- Pivot for one end of a swinging wheel arm; the arm turns back and forth through 55° on it.
- Datum: the arm's end face. The screw goes into an M4 thread there, 8.1 mm long.
- A fixed sheet wall, 2 mm thick with a 6 mm hole, starts 0.3 mm from that face. It must stay free to turn on the screw, with 0.3 mm of play on each side.
- Beyond the wall, the screw lies in an 11 mm hole through two more plates, 4 mm deep together. For repairs it is removed and refitted through that hole.
- Load: up to 150 N across the screw at the wall.
- Dust, no lubrication; 120 a year.

A plain screw would either pinch the wall or work loose, so this one has a shoulder that seats on the arm. It is 2.6 mm long: the 2 mm wall and 0.3 mm of play on both sides. At 5.75 mm it turns freely in the 6 mm hole. The shoulder doesn't lock the thread, and friction in the wall tugs at it with every swing, so the thread gets a locker that is safe on the plastic arm, and fresh locker at each refitting.

The weakest place is the 3 mm undercut between shoulder and thread. If the seat gave no help, 150 N at 3.1 mm would bend it with 465 N mm, or 465 / 2.65 = 175 MPa. Stainless 303 stands that. It also turns well and needs no plating, which would wear off in the pivot.

The thread ends 7 mm below the shoulder and doesn't bottom in its 8.1 mm. The head is 9 mm across, so it passes the 11 mm hole, and 2.2 mm high, so it stays inside the two plates. A 1 mm slot takes a flat driver. The screw is turned complete on the bar, parted off and slotted on the mill.

The part in build123d (millimetres):

```python
"""Pivot screw."""

from build123d import *

PLATE = 2
PIVOT_HOLE, PIVOT_PLAY, END_FLOAT = 6, 0.25, 0.3
PIVOT_HEAD, PIVOT_HEAD_H, PIVOT_THREAD_L, PIVOT_SLOT = 9, 2.2, 7, 1
CUT = Mode.SUBTRACT


def turned(profile, mode=Mode.ADD):
    """A profile of (radius, z) revolved about z."""
    with BuildSketch(Plane.XZ) as section:
        Polygon(*profile, align=None)
    revolve(section.sketch, Axis.Z, mode=mode)


def pivot_screw_profile():
    shoulder, r, head = PLATE + 2 * END_FLOAT, (PIVOT_HOLE - PIVOT_PLAY) / 2, PIVOT_HEAD / 2
    return [(0, -PIVOT_THREAD_L), (1.5, -PIVOT_THREAD_L), (2, 0.5 - PIVOT_THREAD_L), (2, -1.5), (1.5, -1.5), (1.5, 0), (r - 0.3, 0), (r, 0.3), (r, shoulder),
            (head, shoulder), (head, shoulder + PIVOT_HEAD_H - 0.5), (head - 0.5, shoulder + PIVOT_HEAD_H), (0, shoulder + PIVOT_HEAD_H)]


with BuildPart() as screw:
    turned(pivot_screw_profile())
    with Locations((0, 0, pivot_screw_profile()[-1][1])):
        Box(PIVOT_HEAD + 1, PIVOT_SLOT, 2 * PIVOT_SLOT, mode=CUT)

result = screw.part
```
